We need 1,500 a year of a piece that closes the shaft seat of a pneumatic welding clamp from below and takes 4.7 kN downward from the shaft at each clamping and 7.9 kN at most. From the shaft's axis, with the joint face at z 0, the head leaves room from x -45 to 22 and has M5 threads at x -39.5, -16 and 16.5, y ±12, and 4 mm dowels standing out 4 mm at x -28, y ±12; the shaft's bushes, 22 mm outside, lie from 7 to 17 mm either side of the middle, and the arm's legs pass at y ±17.5. Between the bushes turns a crank 13.8 mm wide, with hub and eye of 10.5 mm radius, the eye lowest at x -20.3, z 5.5, where an M5 x 10 set screw, turned from below, must prop the link at z -4.

The seat has to be round across the joint, so I mill the cap from 7075-T6 bar, the alloy of a strong aluminium head, and bore the 22 mm seat with both screwed together. The dowel holes, 4.02 mm and 5 deep, bring the cap back to the same place.

It is 34 wide, which leaves 0.5 mm to each arm leg, and 0.1 mm short of the head's lips at each end. Six 5.5 mm holes with 9 mm spot faces take the screws; four of them stand close on either side of the shaft, where the load is.

A stepped pocket 14 wide clears the crank: 8 mm deep under the eye, 10.5 from there to the hub and 4 on the hub's other side. The M5 thread for the set screw goes right through under the eye.

The cap is 13.5 thick, which leaves only 2.5 mm under the bushes. The load must pass from there into the thick shoulders at the screws, so I want a proof test at 7.9 kN.

CAD program (CadQuery, mm):

```python
"""Bearing cap."""

import math
import cadquery as cq

ROD_Z = 27.5  # rod axis above the shaft
CRANK_R = 21
LINK_L = 22
CRANK_SHUT = math.degrees(math.asin((ROD_Z - LINK_L) / CRANK_R))


def crank_pin(opening):
    """x and z of the crank pin with the arm open so many degrees."""
    turn = math.radians(CRANK_SHUT + opening)
    return -CRANK_R * math.cos(turn), CRANK_R * math.sin(turn)


CLEAR = {2.2: 2.4, 2.5: 2.9, 3: 3.4, 5: 5.5, 6: 6.6}
EDGE = 0.3  # edge break and lead-in
NOSE_W = 34
CRANK_ROOM_FROM = -35
CRANK_ROOM_W = 14
CRANK_ROOM_R = 4.5
CAP_FROM, CAP_TO, CAP_T, CAP_PLAY = -45, 22, 13.5, 0.1
CAP_ROW_Y = 12
CAP_SCREWS = [(x, side * CAP_ROW_Y) for x in (-39.5, -16, 16.5) for side in (-1, 1)]
CAP_M = 5
CAP_SPOT_D, CAP_SPOT_DEPTH = 9, 1.5
CAP_DOWELS = [(-28, side * CAP_ROW_Y) for side in (-1, 1)]
CAP_DOWEL_D, CAP_DOWEL_L, CAP_DOWEL_IN, CAP_DOWEL_PLAY = 4, 10, 6, 0.02  # ISO 8734, pressed so deep into the head, F7 in the cap
CAP_POCKETS = [(CRANK_ROOM_FROM, 16, 4), (CRANK_ROOM_FROM, 0, 8), (-16, 0, 10.5)]  # from, to, depth: room for the crank
STOP_M = 5
SEAT_D = 22


def hole(d, depth):
    """The room that a blind hole takes, from z = 0 down."""
    tip = depth + d / 2 * math.tan(math.radians(20))
    return (
        cq.Workplane("XZ")
        .polyline([(0, 0), (d / 2, 0), (d / 2, -depth), (0, -tip)])
        .close()
        .revolve(360, (0, 0), (0, 1))
    )


cap = (
    cq.Workplane("XY", origin=((CAP_FROM + CAP_TO) / 2, 0, 0))
    .rect(CAP_TO - CAP_FROM - 2 * CAP_PLAY, NOSE_W)
    .extrude(-CAP_T)
    .edges(">Z and |Y")
    .chamfer(EDGE)
)

for start, end, depth in CAP_POCKETS:
    pocket = (
        cq.Workplane("XY", origin=((start + end) / 2, 0, 0))
        .rect(end - start, CRANK_ROOM_W)
        .extrude(-depth)
        .edges("|Z")
        .fillet(CRANK_ROOM_R)
    )
    cap = cap.cut(pocket)

cap = cap.cut(cq.Workplane("XZ").circle(SEAT_D / 2).extrude(NOSE_W / 2, both=True))

cap = (
    cap.faces("<Z")
    .workplane(origin=(0, 0, -CAP_T))
    .pushPoints(CAP_SCREWS)
    .cboreHole(CLEAR[CAP_M], CAP_SPOT_D, CAP_SPOT_DEPTH)
    .pushPoints([(crank_pin(0)[0], 0)])
    .hole(STOP_M)
)

dowel_hole = hole(CAP_DOWEL_D + CAP_DOWEL_PLAY, CAP_DOWEL_L - CAP_DOWEL_IN + 1)
for x, y in CAP_DOWELS:
    cap = cap.cut(dowel_hole.translate((x, y, 0)))

result = cap
```
